This is the front end of a robot joint motor; it carries the motor on the arm. Datum: flange face z = 0, rearward positive.
- Arm: bore 95 H7, four M8 on a 145 mm circle, on the housing's diagonals, 104 x 2.5 O-ring on the face. Nothing else may stand proud of that face outside the bore.
- Stator housing: 130 mm across flats, joint at z = 36.5, bore 114 H7, sealed by a 111 x 2 O-ring on the spigot, M6 threads at (-35, 59.5) and its three quarter turns.
- Bearing 62 x 16 from z = 21, held by a plate on four M4 on a 78 mm circle. It takes 4.2 kN radially.
- Two shaft seals, 52 x 7 from z = -8 and 47 x 7 from z = 10, with gear oil in front. Oil between them must reach an M14 x 1.5 sight plug on one flat, at z = 11.
- 3,000 a year.

Flange, hub and seal housing in one piece suit a gravity die casting in A356, turned from both sides. Bearing seat and spigot both open rearward, so one clamping keeps them true to each other.

The seal bores step down from 52 to 48 to 47 mm, so both seals enter from the front. The 48 mm step is the leak chamber; a 4 mm drilling joins it to the sight port.

The bearing seat is 62.02 mm, which leaves a film for adhesive. The seat is 0.15 mm shallower than the ring, so the clamp plate bears on the ring. Four ribs tie the hub to the wall and carry the plate's screw bosses.

The M6 heads sit in pockets 9.5 mm deep. A head and a 1.6 mm washer take 7.6 mm, so they stay behind the flange face. The face groove is 1.9 mm deep and squeezes the 2.5 mm cord by 24%.

The part in CadQuery (millimetres):

```python
"""Front shield."""

import math
import cadquery as cq

HALF = 65  # half the width across flats
FLAT = 40.5  # half the width of a flat
FLUTE = 63  # from the axis to the floor of a corner flute
EDGE_R, FLUTE_R = 2.5, 6
FRONT_L = 36.5
DRAFT, CORE_DRAFT = 1, 2  # die castings, outside and inside
STOCK = 1.2
ROOT_R = 2  # in cast corners
LEAD_IN = 0.5
CLEAR = {4: 4.5, 5: 5.5, 6: 6.6}  # clearance holes, ISO 273
PITCH = {4: 0.7, 5: 0.8, 6: 1, 8: 1, 14: 1.5}  # M14 is a fine thread; the M8 x 1 entry is not used in this part
FLANGE_T, FLANGE_D, FLANGE_BLEND, FLANGE_EDGE_R = 12.5, 165, 6, 1.2
BOLT_CIRCLE, BOLT_D = 145, 9
PILOT_D, PILOT_H = 95, 10  # h7
RECESS_D, SEAL_HUB_D, RECESS_H = 76, 58, 4
FACE_RING = (104, 2.5)  # O-ring, bore and cord
FACE_GROOVE_W, FACE_GROOVE_H = 3.4, 1.9
Z_PORT = 11  # the sight port, and the parting of the die
PORT_M, PORT_FACE, PORT_FACE_D = 14, 64, 21
PORT_TAP, PORT_DRILL, PORT_WALL = 13, 15.5, 3
LEAK_D, Z_LEAK = 4, 7.5  # drilling from the port to the room between the seals
TIE = (35, 59.5)  # M6 body screws: along a flat, and from the axis
TIE_POCKET_W = 13
FRONT_SEAT = 9.5
SPIGOT_L, SPIGOT_PLAY = 6.5, 0.04
SPIGOT_GROOVE_W = 2.8
SPIGOT_GROOVE_H = 1.5
FRONT_REGISTER = 114
FRONT_ROOM_D = 106
FRONT_WEB, FRONT_HUB_D, RIB_T = 5, 71, 4
OUTER_SEAL, INNER_SEAL = (28, 52, 7), (28, 47, 7)  # DIN 3760
Z_OUTER_SEAL, Z_INNER_SEAL = -8, 10
LEAK_ROOM_D, SEAL_STOP_D = 48, 42
FRONT_BEARING = (30, 62, 16)
Z_FRONT_BEARING = 21
BEARING_NIP = 0.15
BOND_GAP = 0.02  # for the adhesive that locks the front bearing's outer ring
CLAMP_D = 90
CLAMP_BORE = 55
CLAMP_CIRCLE = 78
BOSS_D = 9


def polar(radius, angle):
    return radius * math.cos(math.radians(angle)), radius * math.sin(math.radians(angle))


def turned(point, angle):
    c, s = polar(1, angle)
    return point[0] * c - point[1] * s, point[0] * s + point[1] * c, *point[2:]


def circle_of(diameter, count, start):
    return [polar(diameter / 2, start + k * 360 / count) for k in range(count)]


def slope(angle):
    return math.tan(math.radians(angle))


def level(z):
    """A workplane across the axis at z."""
    return cq.Workplane("XY", origin=(0, 0, z))


def outline(corners):
    """A sketch through corners (x, y); a third number rounds that corner."""
    sketch = cq.Sketch().face(cq.Wire.makePolygon([cq.Vector(*c[:2]) for c in corners], close=True))
    for x, y, *radius in corners:
        if sum(radius) > 0:
            sketch = sketch.reset().vertices(cq.NearestToPointSelector((x, y, 0))).fillet(radius[0])
    return sketch.reset()


def oblong(x0, y0, x1, y1, radius):
    return [(x0, y0, radius), (x1, y0, radius), (x1, y1, radius), (x0, y1, radius)]


def revolved(points):
    """A section through points (radius, z), revolved about the axis; a third number rounds that corner."""
    return cq.Workplane("XZ").placeSketch(outline(points)).revolve(360, (0, 0, 0), (0, 1, 0))


def core_d(thread):
    return thread - PITCH[thread]


def tapped_hole(thread, depth):
    """A blind thread down from the origin, drilled three pitches deeper."""
    drilled = depth + 3 * PITCH[thread]
    return revolved([(0, 0), (thread / 2, 0), (thread / 2, -depth), (core_d(thread) / 2, -depth), (core_d(thread) / 2, -drilled), (0, -drilled - core_d(thread) / 2 * slope(20))])


DIAGONAL = math.sqrt(2)
FLUTE_FOOT = FLUTE * DIAGONAL - FLAT
BODY = [turned(c, a) for a in range(0, 360, 90) for c in [(HALF, FLAT, EDGE_R), (FLUTE_FOOT, FLAT, FLUTE_R), (FLAT, FLUTE_FOOT, FLUTE_R), (FLAT, HALF, EDGE_R)]]
BOLT_HOLES = circle_of(BOLT_CIRCLE, 4, 45)
FRONT_TIES = [turned((-TIE[0], TIE[1]), a) for a in range(0, 360, 90)]  # pinwheel
CLAMP_HOLES = circle_of(CLAMP_CIRCLE, 4, 45)
CLAMP_TAP = 9


def flange_outline(inset=0):
    return (
        cq.Sketch()
        .rect(2 * (HALF - inset), 2 * (HALF - inset))
        .circle(FLANGE_D / 2 - inset, mode="i")
        .reset()
        .vertices()
        .fillet(FLANGE_BLEND - inset)
        .reset()
    )


def spigot(register, way):
    """Joint face, spigot and O-ring groove as (radius, z) from the joint face; way is the side that it stands on."""
    r, land = (register - SPIGOT_PLAY) / 2, (SPIGOT_L - SPIGOT_GROOVE_W) / 2 - 0.25
    floor = register / 2 - SPIGOT_GROOVE_H
    return [(x, way * z) for x, z in [(r, 0), (r, land), (floor, land), (floor, land + SPIGOT_GROOVE_W), (r, land + SPIGOT_GROOVE_W), (r, SPIGOT_L - LEAD_IN), (r - LEAD_IN, SPIGOT_L)]]


Z_FRONT_HUB = Z_FRONT_BEARING + FRONT_BEARING[2] - BEARING_NIP
Z_SEAL_STOP = Z_INNER_SEAL + INNER_SEAL[2]
Z_BEARING_RELIEF = Z_FRONT_BEARING - 2
SEAL_BORES = [(OUTER_SEAL[1] / 2 + LEAD_IN, -PILOT_H), (OUTER_SEAL[1] / 2, -PILOT_H + 1.5), (OUTER_SEAL[1] / 2, Z_OUTER_SEAL + OUTER_SEAL[2]), (LEAK_ROOM_D / 2, Z_OUTER_SEAL + OUTER_SEAL[2]),
              (LEAK_ROOM_D / 2, Z_INNER_SEAL - 1.5), (INNER_SEAL[1] / 2, Z_INNER_SEAL), (INNER_SEAL[1] / 2, Z_SEAL_STOP), (SEAL_STOP_D / 2, Z_SEAL_STOP), (SEAL_STOP_D / 2, Z_BEARING_RELIEF)]
FRONT_SEAT_D = FRONT_BEARING[1] + BOND_GAP
FRONT_BEARING_BORE = [(FRONT_SEAT_D / 2 + LEAD_IN, Z_FRONT_HUB), (FRONT_SEAT_D / 2, Z_FRONT_HUB - LEAD_IN), (FRONT_SEAT_D / 2, Z_FRONT_BEARING),
                      (CLAMP_BORE / 2, Z_FRONT_BEARING), (CLAMP_BORE / 2, Z_BEARING_RELIEF)]
PILOT = [(PILOT_D / 2 - 1, -PILOT_H), (PILOT_D / 2, -PILOT_H + 1), (PILOT_D / 2, 0)]
PORT_PLANE = cq.Plane(origin=(-PORT_FACE, 0, Z_PORT), xDir=(0, 0, 1), normal=(-1, 0, 0))


def front_shield_casting():
    nose, back, hub_end, k = -PILOT_H - STOCK, FRONT_L + SPIGOT_L + STOCK, Z_FRONT_HUB + STOCK, slope(CORE_DRAFT)
    hub, room, floor = FRONT_HUB_D / 2, FRONT_ROOM_D / 2, RECESS_H - PILOT_H
    deep = floor + FRONT_WEB
    flange = level(Z_PORT).placeSketch(flange_outline()).extrude(FLANGE_T - Z_PORT).faces(">Z").edges().fillet(FLANGE_EDGE_R)
    # the flutes blend into the flange's back
    root = (
        level(Z_PORT)
        .circle(FLANGE_D)
        .extrude(FLANGE_T - Z_PORT)
        .union(level(Z_PORT).placeSketch(outline(BODY)).extrude(FLANGE_T, taper=DRAFT))
        .edges()
        .filter(lambda e: abs(e.Center().z - FLANGE_T) < 1e-3 and e.Length() < FLANGE_D)
        .fillet(ROOT_R)
        .intersect(level(Z_PORT).placeSketch(flange_outline(FLANGE_EDGE_R)).extrude(FLANGE_T, taper=5 * CORE_DRAFT))
    )
    casting = (
        level(Z_PORT)
        .placeSketch(flange_outline())
        .extrude(-Z_PORT - STOCK, taper=DRAFT)
        .union(level(Z_PORT).placeSketch(outline(BODY)).extrude(FRONT_L + STOCK - Z_PORT, taper=DRAFT))
        .union(flange)
        .union(root)
        .union(level(-STOCK).circle((PILOT_D + 3 * STOCK) / 2).extrude(-PILOT_H, taper=1.5 * DRAFT))
        .union(level(FRONT_L + STOCK).circle((FRONT_REGISTER + 3 * STOCK) / 2).extrude(SPIGOT_L, taper=CORE_DRAFT))
    )
    # recess between pilot and seal hub
    casting = casting.cut(revolved([(SEAL_HUB_D / 2, nose), (RECESS_D / 2, nose), (RECESS_D / 2 - 0.4, floor, 1.5), (SEAL_HUB_D / 2 + 0.4, floor, 1.5)]))
    # room round the bearing hub
    casting = casting.cut(revolved([(0, back), (0, hub_end), (hub, hub_end), (hub + (hub_end - deep) * k, deep, ROOT_R), (PILOT_D / 2 - FRONT_WEB, deep, ROOT_R), (PILOT_D / 2 - 2, FRONT_WEB + 1, ROOT_R),
                                    (room - (back - FRONT_WEB - 1) * k, FRONT_WEB + 1, ROOT_R), (room, back)]))
    # ribs with the clamp plate's bosses, and the rib and boss that carry the sight port
    rib = oblong(hub - 2, -RIB_T / 2 - 1, room + 1, RIB_T / 2 + 1, 0)
    for angle in range(45, 360, 90):
        casting = casting.union(level(deep - 1).placeSketch(outline([turned(c, angle) for c in rib])).extrude(FRONT_L - SPIGOT_L - deep, taper=CORE_DRAFT))
    casting = casting.union(level(deep - 1).pushPoints(CLAMP_HOLES).circle((BOSS_D + 2) / 2).extrude(hub_end - deep + 1, taper=1.5 * DRAFT))
    casting = casting.union(level(deep - 1).placeSketch(outline(oblong(-room - 1, -LEAK_D, 2 - hub, LEAK_D, 0))).extrude(Z_PORT + 2 - deep, taper=CORE_DRAFT))
    boss = PORT_M / 2 + PORT_WALL
    casting = casting.union(
        level(FRONT_WEB)
        .placeSketch(outline(oblong(-room - 3, -boss, PORT_DRILL + PORT_WALL - PORT_FACE, boss, PORT_WALL)))
        .extrude(Z_PORT + boss - FRONT_WEB, taper=CORE_DRAFT)
    )
    # cored bores
    casting = casting.cut(revolved([(0, nose), (OUTER_SEAL[1] / 2 - STOCK, nose), (OUTER_SEAL[1] / 2 - STOCK - 0.3, SEAL_BORES[2][1] - STOCK), (LEAK_ROOM_D / 2 - STOCK, SEAL_BORES[2][1] - STOCK),
                                    (INNER_SEAL[1] / 2 - STOCK - 0.2, Z_SEAL_STOP - STOCK), (SEAL_STOP_D / 2 - STOCK, Z_SEAL_STOP - STOCK), (SEAL_STOP_D / 2 - STOCK - 0.1, Z_BEARING_RELIEF + STOCK),
                                    (CLAMP_BORE / 2 - STOCK - 0.1, Z_BEARING_RELIEF + STOCK), (CLAMP_BORE / 2 - STOCK, Z_FRONT_BEARING + STOCK), (FRONT_BEARING[1] / 2 - STOCK - 0.4, Z_FRONT_BEARING + STOCK),
                                    (FRONT_BEARING[1] / 2 - STOCK + 0.1, hub_end), (0, hub_end)]))
    # pockets for the body screws' heads
    pocket = oblong(-TIE[0] - TIE_POCKET_W / 2, TIE[1] - TIE_POCKET_W / 2 + 0.5, -TIE[0] + TIE_POCKET_W / 2, HALF + 10, 5.5)
    for angle in range(0, 360, 90):
        casting = casting.cut(level(-STOCK).placeSketch(outline([turned(c, angle) for c in pocket])).extrude(FRONT_SEAT + STOCK, taper=CORE_DRAFT))
    return casting


far = FLANGE_D
shield = front_shield_casting()
# pilot, flange face and the two seal bores
shield = shield.cut(revolved([(0, -PILOT_H - STOCK), (far, -PILOT_H - STOCK), (far, 0), *PILOT[::-1], *SEAL_BORES, (0, Z_BEARING_RELIEF)]))
shield = shield.cut(level(0).circle(FACE_RING[0] / 2 + FACE_GROOVE_W).circle(FACE_RING[0] / 2).extrude(FACE_GROOVE_H))
# spigot, joint face and bearing seat
end = FRONT_L + SPIGOT_L
shield = shield.cut(revolved([(far, FRONT_L), *[(r, FRONT_L + z) for r, z in spigot(FRONT_REGISTER, 1)], (0, end), (0, end + STOCK), (far, end + STOCK)]))
shield = shield.cut(revolved([(0, end), (CLAMP_D / 2 + 1, end), (CLAMP_D / 2 + 1, Z_FRONT_HUB), *FRONT_BEARING_BORE, (0, Z_BEARING_RELIEF)]))
shield = (
    shield.copyWorkplane(cq.Workplane(cq.Plane(origin=(0, 0, 0), xDir=(1, 0, 0), normal=(0, 0, -1))))
    .pushPoints(BOLT_HOLES)
    .cskHole(BOLT_D, BOLT_D + 2 * LEAD_IN, 90, FLANGE_T)
)
shield = shield.cut(level(FRONT_SEAT).pushPoints(FRONT_TIES).circle(CLEAR[6] / 2).extrude(FRONT_L - FRONT_SEAT))
for x, y in CLAMP_HOLES:
    shield = shield.cut(tapped_hole(4, CLAMP_TAP).translate((x, y, Z_FRONT_HUB)))
# sight port: spot face, thread and the drilling to the room between the seals
shield = shield.cut(cq.Workplane(PORT_PLANE).circle(PORT_FACE_D / 2).extrude(HALF - PORT_FACE))
shield = shield.cut(cq.Workplane(PORT_PLANE).circle(PORT_M / 2).extrude(-PORT_TAP))
shield = shield.cut(cq.Workplane(PORT_PLANE).circle(core_d(PORT_M) / 2).extrude(-PORT_DRILL))
shield = shield.cut(cq.Workplane(PORT_PLANE).center(Z_LEAK - Z_PORT, 0).circle(LEAK_D / 2).extrude(-(PORT_FACE - SEAL_STOP_D / 2)))

result = shield
```
